The user of a mower sets the right rear wheel's height with this hand lever. It lies flat on an 8 mm thick pivot bar and swings with it about a 12.7 mm shoulder, our datum, 24 degrees to either side of a line 25 degrees above forward. The bar has an M5 thread 22 mm from the pivot, along the lever. A steel detent pin with a 6 mm shank is riveted into the lever at 83.3 mm and stands 2.5 mm deep in a notched plate inboard. The hand pushes outward to free it, which needs about 2.9 mm at the pin and no more than 60 N. The bar carries the wheel's load on the pin, so the lever doesn't. A rubber grip, 22 mm long with a 7 mm bore, sits 110 mm out, crosswise to the lever and in its plane. The wheel is 23 mm outboard. Wet grass and mud; 100,000 a year.

The lever can be its own spring. I stamp it from 1.5 mm spring strip, 22 mm wide, and screw it to the bar at 22 mm, so it bends from the edge of the screw's head out to the grip. Moving the pin 2.9 mm then takes about 36 N at the grip, and the strip sees 36 N x 83 mm / 8.25 mm³, about 360 MPa. That is modest for spring steel, and no separate spring or hinge is needed.

The pivot hole is 12.9 mm, the screw's 5.2 mm and the pin's 6.1 mm. At the tip the strip turns up, across and back down as an 8 mm wide finger, with a 5 mm gap beside it so that the rubber grip has room. Barbs 10 mm across bite into the grip's 7 mm bore and hold it on.

The piece stays flat, so there are no bends to crack. After zinc plating it is baked against hydrogen embrittlement.

CAD program (FreeCAD, mm):

```python
"""Rear lever right."""

import math

import FreeCAD as App
import Part
from FreeCAD import Vector


def outline(*corners):
    """A face through corners (x, y) or (x, y, radius)."""
    points = [Vector(c[0], c[1], 0) for c in corners]
    stops = []
    for i, (x, y, *radius) in enumerate(corners):
        point = points[i]
        if not radius:
            stops.append([point])
            continue
        r = radius[0]
        back = (points[i - 1] - point).normalize()
        ahead = (points[(i + 1) % len(points)] - point).normalize()
        half_angle = back.getAngle(ahead) / 2
        setback = r / math.tan(half_angle)
        middle = (back + ahead).normalize() * (r / math.sin(half_angle) - r)
        stops.append([point + back * setback, point + middle, point + ahead * setback])

    edges = []
    for before, stop in zip(stops[-1:] + stops[:-1], stops):
        edges.append(Part.LineSegment(before[-1], stop[0]).toShape())
        if len(stop) == 3:
            edges.append(Part.Arc(*stop).toShape())
    return Part.Face(Part.Wire(edges))


LEVER_T = 1.5
LEVER_W = 22
LEVER_SCREW = 22
DETENT_SHANK = 6
DETENT_IN = 3.7
AXLE_D = 12.7
REAR_RIM = 87
REAR_LENGTH = 110
REAR_BORE = AXLE_D + 0.2

# A leaf spring along x; it ends in a finger for its grip.
half, eye, tip = LEVER_W / 2, REAR_BORE / 2 + 6, REAR_LENGTH
finger = [(4, -2, 1), (5, -4, 1), (3.4, -12, 2)]
end = [
    (tip - 9, -half, 3),
    (tip - 9, 8, 1),
    (tip - 4, 8, 1),
    *[(tip - x, y, r) for x, y, r in finger],
    *[(tip + x, y, r) for x, y, r in finger[::-1]],
    (tip + 4, 20, 4),
    (tip - 16, 20, 4),
    (tip - 26, half, 6),
]
flat = outline(
    (-eye, -eye, eye - 1),
    (eye, -eye, 10),
    (eye + 14, -half, 10),
    *end,
    (eye + 14, half, 10),
    (eye, eye, 10),
    (-eye, eye, eye - 1),
)

sheet = flat.extrude(Vector(0, 0, LEVER_T))
for x, d in ((0, REAR_BORE), (LEVER_SCREW, 5.2), (REAR_RIM - DETENT_IN, DETENT_SHANK + 0.1)):
    sheet = sheet.cut(Part.makeCylinder(d / 2, LEVER_T, Vector(x, 0, 0)))

result = sheet
Part.show(result)
```
